Inside a thin plastic boat hull, this piece backs a fin that is screwed on from below, and spreads the fin's loads over the 2.9 mm shell. From the middle screw as datum, the three screws stand in line fore and aft at 60 mm pitch, each in a steel boss, glued in from inside the hull, with a 14 mm foot and, on the hull's side of it, a hexagon 11 mm across flats and 2.8 mm high that must not turn; the shell is nearly flat for 18 mm to each side, then rises at about 3.6 degrees inboard and 6.5 degrees outboard. The fin's heel, 116 mm below the middle screw's seat on the hull, may take 150 N sideways or 300 N aft, bilge water may stand here, and the yearly need is 300.

The sideways knock is the hard case: 150 × 0.116 = 17.4 N m. On the bosses' feet alone, with a lever of 7 mm, the shell would see about 2,500 N along a narrow line. A strip that reaches 50 mm inboard and 34 mm outboard cuts that to about 510 N at its nearer edge, spread over its 150 mm length.

It is laser-cut from 3 mm 5052, a marine alloy. Two slight bends, 3.6 and 6.5 degrees, start 18 mm from the middle and follow the bilge. A flat plate would ride on its edges and leave about 2 mm of glue under the screws.

Three hexagonal holes, 11.2 mm across flats, take the bosses' 2.8 mm hexagons within the strip's thickness, so the screws can be tightened from outside with nobody holding the other end. The corners are rounded to 12 mm, so none digs into the shell.

The model, in build123d:

```python
"""Skeg strip. Bonded into the bilge, whose curve its two bends follow: it carries a skeg's threads and spreads a sideways knock over the shell"""

import math
from build123d import *

SIDES = (-1, 1)  # inboard, outboard
boss_key = (11, 2.8)
key_play = 0.2
strip_t = 3
skeg_bend_r = 7
skeg_half = 75
skeg_pitch = 60
skeg_screws = [(k * skeg_pitch, 0) for k in (-1, 0, 1)]
skeg_strip_flat, skeg_strip_wings = 18, [(-50, 3.6), (34, 6.5)]  # half its flat middle; the inboard and the outboard edge, each with its bend
sheet_t = 2
bend_r = 2


def tan(degrees):
    return math.tan(math.radians(degrees))


def key_holes(spots, key):
    """The hexagonal holes that keep bosses from turning."""
    with BuildSketch() as sketch:
        with Locations(*spots):
            RegularPolygon((key[0] + key_play) / 2, 6, major_radius=False)
    return sketch.sketch


def folded(line, t=sheet_t, r=bend_r):
    """The section of a bent sheet, from the corners (y, z) of its middle line."""
    with BuildSketch(Plane.YZ) as sketch:
        with BuildLine():
            FilletPolyline(*line, radius=r + t / 2)
        trace(line_width=t)
    return sketch.sketch


wing_ends = [(y, strip_t / 2 + (abs(y) - skeg_strip_flat) * tan(bend)) for y, bend in skeg_strip_wings]
skeg_strip_line = [wing_ends[0], *[(s * skeg_strip_flat, strip_t / 2) for s in SIDES], wing_ends[1]]

with BuildPart() as strip:
    extrude(folded(skeg_strip_line, strip_t, skeg_bend_r), amount=skeg_half, both=True)
    fillet(strip.edges().filter_by(lambda e: abs(e.length - strip_t) < 0.01), 12)
    extrude(key_holes(skeg_screws, boss_key), amount=strip_t, mode=Mode.SUBTRACT)

result = strip.part
```
